Two oil channels are cast open into a flat, machined face inside an aluminium gear case, and need closing. With the output axis as datum, both are 9 mm wide: one runs from (1, -109) to (44, -109), the other from (-18, -97) to (89, -40). M5 threads stand at (-46.6, -102), (25, -92.5), (85, -62), (104, -36), (88, -26), (41, -48.5) and (15, -63). A gear of 108 mm tip radius turns on the datum axis, only 8 mm below the face. Oil reaches 3 bar and about 100 °C, and leakage between the channels would bypass the filter. The volume is 150,000 a year.

The gear leaves 8 mm for plate and screw heads together. A flat plate of 3 mm with low button heads of 2.75 mm uses 5.75 mm and keeps 2.25 mm of clearance.

The pressure load is small: about 1,600 mm² of channel at 0.3 MPa makes 480 N over seven screws. Stiffness between screws matters more, since some stand about 70 mm apart. That is why I choose steel at 3 mm; the seal at the longest spans is still to be tested. So is the outer edge of the channel at y = -109: that channel lies outside all seven screws, and its 135 N pull 16.5 mm beyond the nearest one, where only the sealant holds the plate to its seat.

The outline follows the channels at 18 mm width, which leaves 4.5 mm of land on each side for liquid sealant. It fills in between the two channels, and ears 15 mm wide reach the screws.

Everything is flat, so one stroke pierces the seven 5.5 mm holes and blanks DC01 sheet. Zinc plating keeps it from rusting before assembly.

The part in CadQuery (millimetres):

```python
"""Gallery plate."""

import math
import cadquery as cq


def polar(radius, angle, about=(0, 0)):
    return about[0] + radius * math.cos(math.radians(angle)), about[1] + radius * math.sin(math.radians(angle))


MOTOR = (190, 36)
RIB = 4.5
CLEARANCE_HOLE = {3: 3.4, 4: 4.5, 5: 5.5, 6: 6.6, 8: 9, 10: 11, 12: 13.5}
FILTER = (-18, -97)
PUMP_GALLERY = [(1, -109), (44, -109)]
GALLERY_WIDTH = 9
GALLERY_PLATE = 3
GALLERY_SCREWS = [polar(29, 190, FILTER), (25, -92.5), (85, -62), (104, -36), (88, -26), (41, -48.5), (15, -63)]
CHANNEL_R = 127
CHANNEL_ANGLES = (163, 217)

CHANNEL_FEED = polar(CHANNEL_R, CHANNEL_ANGLES[1], MOTOR)
GALLERIES = [PUMP_GALLERY, (FILTER, CHANNEL_FEED)]
GALLERY_LAND = GALLERY_WIDTH + 2 * RIB


def strip(start, end, width=RIB):
    """A round-ended strip from start to end, with its top at level 0."""
    dx, dy = end[0] - start[0], end[1] - start[1]
    return (
        cq.Workplane("XY")
        .center((start[0] + end[0]) / 2, (start[1] + end[1]) / 2)
        .slot2D(math.hypot(dx, dy) + width, width, math.degrees(math.atan2(dy, dx)))
        .extrude(-GALLERY_PLATE)
    )


def closest_point(point, start, end):
    """The point of the line from start to end that lies closest to point."""
    dx, dy = end[0] - start[0], end[1] - start[1]
    t = ((point[0] - start[0]) * dx + (point[1] - start[1]) * dy) / (dx**2 + dy**2)
    t = min(max(t, 0), 1)
    return start[0] + t * dx, start[1] + t * dy


def gallery_plate_outline():
    land = cq.Workplane("XY").polyline([FILTER, *PUMP_GALLERY, (34, -70)]).close().extrude(-GALLERY_PLATE)
    for way in GALLERIES:
        land = land.union(strip(*way, GALLERY_LAND))
    for screw in GALLERY_SCREWS:
        land = land.union(strip(screw, closest_point(screw, *GALLERIES[1]), 15))
    # Out and back in again, which rounds the nooks
    return land.faces(">Z").val().outerWire().offset2D(4)[0].offset2D(-4)[0]


def make_gallery_plate():
    """It shuts the galleries from pump to filter and from filter to motor, and lies on a faced seat with liquid sealant."""
    return (
        cq.Workplane("XY")
        .add(gallery_plate_outline())
        .toPending()
        .extrude(GALLERY_PLATE)
        .faces(">Z")
        .workplane(origin=(0, 0, GALLERY_PLATE))
        .pushPoints(GALLERY_SCREWS)
        .hole(CLEARANCE_HOLE[5])
    )


result = make_gallery_plate()
```
